The guide wheels of a soldering robot each turn on an M5 bolt, and a distance piece keeps the wheel's bearing off the plate that carries it. It bears on the inner ring of a 625 bearing, whose shoulder is 8.5 mm across with the shield just outside, and must match bought eccentric spacers 9 mm long that hold the opposite wheels. The nut is tightened to 2 N m, and with 11 in each machine 1,650 are needed a year. One of the 11 stands on a slot in its plate, 6.2 x 5.4 mm with corners of 2.5 mm radius, in which its bolt follows an eccentric.

The bolt's clamping force sets the material. At 2 N m an M5 bolt pulls with about 2 / (0.2 x 0.005) = 2,000 N. The end faces, 7.4 mm across inside their chamfers with a 5.1 mm bore, have 22.6 mm², so they carry 88 MPa. Over the slot only 14.9 mm² bear, at 134 MPa. Printed plastic would creep and let the bolt go slack; 6061-T6 aluminium yields at about 275 MPa.

The outside is 8 mm, inside the bearing's 8.5 mm shoulder, so the spacer clamps the inner ring and never rubs on the shield. The length of 9 mm equals that of the eccentrics, which keeps all wheels of a carriage in one plane.

It is turned from bar in one chucking, so bore and front face come out square to each other. Chamfers of 0.3 mm on the outer edges keep burrs there off the bearing. The bore's edges are drawn sharp and must be deburred at both ends, or a burr could keep the spacer from lying flat.

The part in build123d (millimetres):

```python
"""Wheel spacer."""

from build123d import *

SPACER_L, SPACER_D = 9, 8


def outline(corners, plane=Plane.XY):
    """A sketch through corners (u, v), rounded where one is (u, v, radius)."""
    with BuildSketch(plane) as sketch:
        points = [c[:2] for c in corners]
        turn = sum(a[0] * b[1] - a[1] * b[0] for a, b in zip(points, points[1:] + points[:1]))
        Polygon(*points[::1 if turn > 0 else -1], align=None)
        for u, v, radius in (c for c in corners if len(c) == 3):
            fillet(sketch.vertices().sort_by_distance((u, v, 0))[0], radius)
    return sketch.sketch


def turned(corners, mode=Mode.ADD):
    """Revolves corners (radius, z) about z."""
    revolve(outline(corners, Plane.XZ), Axis.Z, mode=mode)


AXLE_BORE = 5.1

r, bore = SPACER_D / 2, AXLE_BORE / 2
with BuildPart() as part:
    turned([(bore, 0), (r - 0.3, 0), (r, 0.3), (r, SPACER_L - 0.3), (r - 0.3, SPACER_L), (bore, SPACER_L)])

result = part.part
```
